- Carries a small rubber tyre that rolls on a tether and turns an encoder, to measure length paid out.
- Encoder shaft: 6 mm with a flat, standing 24 mm out of the encoder's face. A bracket wall fills the first 4 mm from that face. On it stand the heads of the encoder's two M3 cap screws, 3 mm high and 5.5 mm across, centred 9 mm from the shaft's axis.
- Tether's middle line crosses 21.5 mm from the face.
- Tyre: 19.1 mm outside, 8 mm wide, bore 11.4 mm before fitting.
- From 15 mm out, a sheave's rim passes 11.3 mm from the shaft's axis.
- Wet and gritty; torque is only the encoder's drag. It must not slip on the shaft, and must come off for a new tyre.
- 150 a year.

Slip on the shaft would be a false reading, so the wheel needs a positive grip in little room. I turn it from 6061-T6 bar in one setting, which keeps the tyre's seat true to the 6 mm bore.

The seat is 12 mm across and 8 long; the tyre stretches 0.6 mm onto it. Behind it stands a 16 mm hub, 9 long. Its 5 mm wall takes an M3 set screw 4 mm long, which bears on the shaft's flat and lies below the surface. The hub's shoulder also sets the tyre's place.

With the tyre centred on the tether, the hub starts 8.5 mm from the encoder, clear of the bracket and 1.5 mm clear of the screw heads on it. Its 8 mm radius leaves 3.3 mm to the sheave's rim. A small chamfer at the free end helps the tyre on.

The part in build123d (millimetres):

```python
"""Counter wheel. z = 0 is the hub's end, 8.5 mm out from the encoder's face; z runs outward along the shaft."""

from functools import cache
from build123d import *

LEAD_IN = 0.5
COUNTER_CORE = 12
COUNTER_W = 8
X = Vector(1, 0, 0)
Y = Vector(0, 1, 0)


def facing(at, way, x=None):
    """The place at a point whose z axis points along way."""
    return Location(Plane(origin=at, z_dir=way, x_dir=x or (Y if abs(Vector(way).X) > 0.9 else X)))


def lathe_section(*points):
    """Half section through (diameter, z) points; a third number rounds that corner."""
    with BuildSketch(Plane.XZ) as section:
        Polygon(*[(p[0] / 2, p[1]) for p in points], align=None)
        for d, z, radius in (p for p in points if len(p) == 3):
            fillet(section.vertices().sort_by_distance((d / 2, z, 0))[0], radius)
    return section.sketch


def cut_round(*points):
    """Cuts a stepped hole through (diameter, depth) points at each current location."""
    tool = Solid.revolve(Face(Wire.make_polygon([(d / 2, 0, -z) for d, z in [(0, points[0][1]), *points, (0, points[-1][1])][: None if points[-1][0] else -1]])), 360, Axis.Z)
    add(tool, mode=Mode.SUBTRACT)


def hole(d, depth):
    cut_round((d, 0), (d, depth))


COUNTER_HUB, COUNTER_SET = (16, 9), 5


@cache
def make_counter_wheel():
    (d, hub), end = COUNTER_HUB, COUNTER_HUB[1] + COUNTER_W
    with BuildPart() as wheel:
        revolve(lathe_section((6, 0), (d, 0), (d, hub), (COUNTER_CORE, hub), (COUNTER_CORE, end - LEAD_IN), (COUNTER_CORE - 1, end), (6, end)), Axis.Z)
        with Locations(facing((d / 2, 0, COUNTER_SET), X)):
            hole(3, d / 2)
    return wheel.part


result = make_counter_wheel()
```
